- Staff push and steer a 367 kg hospital floor stand by this level bar, also up 10° ramps: about 630 N along the floor.
- Datum: the axis of the short post, with distances toward the long post.
- Short post: a blind hole, 32.4 mm across, with its floor at 2 mm and its mouth at 21 mm.
- Long post: 42 mm in diameter, axis at 318 mm, with a 32.4 mm hole right through. An M6 set screw in this post presses on the bar from the side.
- The bar goes in through the long post after painting, and should not reach past that post's outermost line at 339 mm.
- It is gripped with bare hands and wiped with disinfectant.
- 300 a year.

The holes settle most of it. A 32 mm round bar leaves 0.4 mm for the paint, and 337 mm takes it from the blind hole's floor to the far post's outermost line.

With 630 N in the middle of a 318 mm span, the bending moment is 630 × 0.318 / 4 = 50 N m. A solid 32 mm bar has a section modulus of 3,217 mm³, so it sees 16 MPa. A tube with a 3 mm wall would also be strong enough, at 28 MPa, and would save about 0.5 kg. I still take solid 6061-T6. The far end stays in view and would show an open tube to be plugged and cleaned, and the set screw bears on full metal instead of denting a wall.

Sawing to length alone is not enough. The long post is round, so at its front and rear the bar's outer end stands up to 7.4 mm clear of it, and a plain sawn end would put a sharp rim where bare hands push and wipe. Both ends therefore have a 1 mm chamfer, cut before the bar is painted; the inner one also leads the bar into the blind hole. There are no holes, flats or threads, so the bar can go in at any angle of turn.

The part in build123d (millimetres):

```python
"""Handle bar. z = 0 is its end on the blind hole's floor, 2 mm from the short post's axis; z runs toward the long post."""

import math
from build123d import *

def on(place, points, z=0, flip=False):
    """Places at these points of a face at height z; flipped, their z points the other way."""
    return [place * Pos(x, y, z) * Rot(180 * flip, 0, 0) for x, y in points]


WORLD = Location()


def revolved(profile):
    """A solid of revolution about z through corners (d, z); (d, z, c) has a chamfer c, or a radius -c."""
    corners, edges = [Vector(p[0] / 2, 0, p[1]) for p in profile], []
    breaks = []
    for k, (p, here) in enumerate(zip(profile, corners)):
        size = p[2] if len(p) > 2 else 0
        back, ahead = (corners[k - 1] - here).normalized(), (corners[(k + 1) % len(corners)] - here).normalized()
        half = math.radians(back.get_angle(ahead) / 2)
        leg = size if size >= 0 else -size / math.tan(half)
        breaks.append((here + back * leg, here + ahead * leg))
        if size > 0:
            edges.append(Edge.make_line(*breaks[-1]))
        elif size < 0:
            edges.append(Edge.make_three_point_arc(breaks[-1][0], here + (back + ahead).normalized() * (-size / math.sin(half) + size), breaks[-1][1]))
    edges += [Edge.make_line(a[1], b[0]) for a, b in zip(breaks, [*breaks[1:], breaks[0]]) if (a[1] - b[0]).length > 1e-6]
    return Solid.revolve(Face(Wire(edges)), 360, Axis.Z)


def turn(profile, places=(WORLD,), mode=Mode.ADD):
    """Revolves a profile, and adds or cuts it at each place."""
    solid = revolved(profile)
    add([solid.moved(place) for place in places], mode=mode)


def boss(points, d, z0, z1, mode=Mode.ADD, taper=0, place=WORLD):
    """Cylinders from z0 to z1 that narrow by taper on their way."""
    end = d - 2 * abs(z1 - z0) * math.tan(math.radians(taper))
    turn([(0, z0), (d, z0), (end, z1), (0, z1)], on(place, points), mode)


HANDLE_X = (-268, 50)
HANDLE_D = 32
HANDLE_POST_D = 42

with BuildPart() as bar:
    boss([(0, 0)], HANDLE_D, 0, HANDLE_X[1] - 2 - HANDLE_X[0] + HANDLE_POST_D / 2)
    chamfer(bar.edges().filter_by(GeomType.CIRCLE), 1)  # the outer rim stands clear of the round post, where hands push

result = bar.part
```
